- Closes the magnetic circuit of a small relay from its core's foot to its armature, and carries 10 A from the circuit board to a leaf spring.
- Datum: the core's axis and the board's top face.
- Board: slot 1.9 x 3.5 mm, 4.9 mm in front of the axis.
- Core: 4 mm thick, standing at height 4.3 on a 2.9 mm stub; pole at height 24.85.
- Armature: 8 mm wide, 1.5 mm thick. It rocks on an edge level with the pole, 8 mm behind the axis. Side lobes, 10.8 mm across, end 6.6 mm behind the axis. Shock must not shift it.
- Leaf spring: lies on a face 8.3 mm behind the axis, with 1.9 mm holes at height 10, 9 mm apart.
- Bobbin: winding 12 mm across, cheeks reaching 6.1 mm back, two bosses passing down 4.1 mm either side.
- Another live relay stands 14.6 mm to one side.
- 100,000 a year.

Flux and current share this part, so it is one bent piece of soft iron without joints. DC01 steel stamps and bends well. Annealing after forming restores its permeability, and tin lets the leg be soldered.

The bobbin's bosses limit the bottom plate to 8 mm of width. At 1.5 mm thick that gives 12 mm², close to the core's 12.6 mm². The core's stub is riveted in a 3 mm hole.

The upright stands 6.8 mm behind the axis, 0.7 mm clear of the cheeks. It widens to 13 mm for two pegs, which are staked over the spring. The round winding curves away there and leaves 2 mm at the pegs' inner edges, and more further out, for an anvil behind them.

Two horns, 8.4 mm apart, rise 1.8 mm beside the rocking edge. They guide the armature sideways with 0.2 mm each side, and its lobes meet them if it slides back. No hinge pin is needed.

The foot stands on the board with a 4.4 mm shoulder, wider than the slot, which sets the height.

CAD program (CadQuery, mm):

```python
"""Yoke."""

import cadquery as cq

LEG_W = 2.4
LEG_L = 2.3
IRON_T, IRON_R, IRON_W = 1.5, 0.8, 8
YOKE_SEAT = 4.3
YOKE_X = 6.8
YOKE_NOSE = -3
FOOT_X = -4.9
FOOT_W = 4.4
BACK_W, BACK_FROM, HORN_W, HORN_H = 13, 7.2, 2.3, 1.8
POLE_T = 1.05
STUB_HOLE = 3
BOBBIN_L = 19.5
PEG_D = 1.8
PEG_H = 0.75
PEG_HEAD_D = 2.7
YOKE_PEG_Y, YOKE_PEG_Z = 4.5, 10
LEAF_T = 0.1
POLE_Z = YOKE_SEAT + BOBBIN_L + POLE_T  # the armature's underside, pulled in


def mirrored(half):
    """Corners on the +x side, and their mirror images."""
    return half + [(-x, y) for x, y in half[::-1]]


BACK = mirrored([(BACK_W / 2, BACK_FROM), (BACK_W / 2, POLE_Z + HORN_H), (BACK_W / 2 - HORN_W, POLE_Z + HORN_H), (BACK_W / 2 - HORN_W, POLE_Z)])


def make_pegs(x, y, staked):
    """Two half-sheared pegs that are staked over the leaf spring."""
    points = [(-y, 0), (y, 0)]
    pegs = (
        cq.Workplane("YZ", origin=(x, 0, YOKE_PEG_Z))
        .pushPoints(points)
        .circle(PEG_D / 2)
        .extrude(LEAF_T if staked else PEG_H)
    )
    if staked:
        heads = (
            cq.Workplane("YZ", origin=(x + LEAF_T, 0, YOKE_PEG_Z))
            .pushPoints(points)
            .circle(PEG_HEAD_D / 2)
            .extrude((PEG_H - LEAF_T) * (PEG_D / PEG_HEAD_D) ** 2)
        )
        pegs = pegs.union(heads)
    return pegs


staked = True

# The bent strip: foot, seat and the root of the back
foot_out, foot_in = FOOT_X - IRON_T / 2, FOOT_X + IRON_T / 2
back_in, back_out = YOKE_X, YOKE_X + IRON_T
seat_under = YOKE_SEAT - IRON_T
yoke = (
    cq.Workplane("XZ")
    .polyline([
        (foot_out, 0),
        (foot_out, YOKE_SEAT),
        (back_in, YOKE_SEAT),
        (back_in, BACK_FROM),
        (back_out, BACK_FROM),
        (back_out, seat_under),
        (foot_in, seat_under),
        (foot_in, 0),
    ])
    .close()
    .extrude(IRON_W / 2, both=True)
)
for x, z, radius in [
    (foot_out, YOKE_SEAT, IRON_R + IRON_T),
    (foot_in, seat_under, IRON_R),
    (back_in, YOKE_SEAT, IRON_R),
    (back_out, seat_under, IRON_R + IRON_T),
]:
    yoke = yoke.edges("|Y").edges(cq.selectors.NearestToPointSelector((x, 0, z))).fillet(radius)

# The foot is narrower than the seat
yoke = yoke.cut(
    cq.Workplane("XY", origin=(YOKE_NOSE - IRON_W / 2, 0, 0))
    .rarray(1, FOOT_W + IRON_W, 1, 2)
    .rect(IRON_W, IRON_W)
    .extrude(YOKE_SEAT)
)

back = (
    cq.Workplane("YZ", origin=(YOKE_X, 0, 0))
    .polyline(BACK)
    .close()
    .extrude(IRON_T)
    .edges("|X")
    .filter(lambda e: abs(e.Center().z - POLE_Z) > 0.01)
    .fillet(0.8)
)
leg = (
    cq.Workplane("XY", origin=(FOOT_X, 0, -LEG_L))
    .box(IRON_T, LEG_W, LEG_L, centered=(True, True, False))
    .edges("|X and <Z")
    .fillet(0.4)
)
yoke = yoke.union(back).union(leg)

yoke = yoke.cut(cq.Workplane("XY").circle(STUB_HOLE / 2).extrude(YOKE_SEAT + 1))

yoke = yoke.union(make_pegs(YOKE_X + IRON_T, YOKE_PEG_Y, staked))
yoke = yoke.cut(
    cq.Workplane("YZ", origin=(YOKE_X, 0, YOKE_PEG_Z))
    .pushPoints([(-YOKE_PEG_Y, 0), (YOKE_PEG_Y, 0)])
    .circle(PEG_D / 2)
    .extrude(PEG_H)
)

result = yoke
```
